A connection for cooling water on the outside of a vacuum pump.

- Datum: the point where the fitting's horizontal axis meets the pump wall.
- Wall: stainless sheet, a cone that widens downward at 24.2° from upright. Its outside radius at the datum is 86 mm. The fitting is torch-brazed to it.
- Hose end: G1/8 male, sealed on its face, pointing straight out from the pump.
- Cooling tube: copper, 6 mm outside and 4 mm inside. It arrives horizontally from the right, seen from outside the pump, its centre 5 mm out from the datum, and is brazed in.
- Water: up to 4 bar and 25 °C, 1 L/min. The passage must nowhere be narrower than the tube.
- Room: up to 28 mm out from the wall, so that the hose nut stays easy to reach.
- Yearly need: 300.

Water has to turn a right angle between hose and tube in little depth, so one block takes both. It is turned from 16 mm hexagon bar in brass C360, which cuts freely and takes silver braze.

The foot is cut at the wall's 24.2°, so the fitting points straight out. It is flat and the wall is round, so a gap opens toward the sides, up to 0.34 mm at the flats. Over the middle 10 mm it stays under 0.15 mm, where silver braze draws in and holds the fitting; the sides are closed with a fillet of braze. No water reaches this joint. From the outer end, 25 mm out, comes a 9 mm deep G1/8 thread. An 8.8 mm bore carries on to 3.5 mm from the datum.

The tube enters through one of the flats, where a drill starts squarely. Its hole is 6.1 mm wide, which leaves 0.1 mm for the braze, and breaks into the main bore. About 1.5 mm of brass remains between that hole and the sloping foot. Beside the thread the wall is 3.1 mm at the flats, ample for 4 bar.

The part in OpenSCAD (millimetres):

```openscad
// Water inlet. G1/8 female; its foot is cut to the slope of the wall, and the cooling tube enters through a flat.
// The origin is the datum; z points straight out from the pump, x down, and y toward the side the tube comes from.

$fn = 96;

BORE = 150;
EDGE = 0.5;
SLIP = 0.1;
BULGE_R = 101.5;
R_IN = BORE / 2;
NECK_Z = 432;
BULGE_TOP = 373;
TUBE_D = 6;
INLET_AF = 16;
INLET_L = 25;
FITTING_FLOOR = 3.5;
FITTING_SIDE = 5;
BSP_D = 9.73;
BSP_CORE = 8.8;
BSP_DEEP = 9;
NECK_SLOPE = (BULGE_R - R_IN) / (NECK_Z - BULGE_TOP);
eps = 0.01;

// Hexagon bar with corners on x, which are chamfered at its upper end.
module hexagon(af, low, high) {
    difference() {
        translate([0, 0, low])
            cylinder(r = af / 2 / cos(30), h = high - low, $fn = 6);
        rotate_extrude()
            polygon([
                [af / 2 - EDGE - eps, high + eps],
                [af - EDGE, high + eps],
                [af - EDGE, high - af / 2]
            ]);
    }
}

// Everything below a plane through the origin that rises along x.
module below_slope(slope, size) {
    rotate([90, 0, 0])
        linear_extrude(2 * size, center = true)
            polygon([
                [-size, -slope * size],
                [-size, -2 * size],
                [size, -2 * size],
                [size, slope * size]
            ]);
}

// Blind hole up along z, with the drill's point beyond its depth.
module drill(d, depth) {
    rotate_extrude()
        polygon([
            [0, -eps],
            [d / 2, -eps],
            [d / 2, depth],
            [0, depth + 0.3 * d]
        ]);
}

af = INLET_AF;
length = INLET_L;
slope = NECK_SLOPE;

difference() {
    hexagon(af, -af, length);
    below_slope(slope, af);

    translate([0, 0, FITTING_FLOOR])
        cylinder(d = BSP_CORE, h = length - FITTING_FLOOR + eps);
    translate([0, 0, length - BSP_DEEP])
        cylinder(d = BSP_D, h = BSP_DEEP + eps);

    translate([0, af / 2, FITTING_SIDE])
        rotate([90, 0, 0])
            drill(TUBE_D + SLIP, af / 2 - 2);
}
```
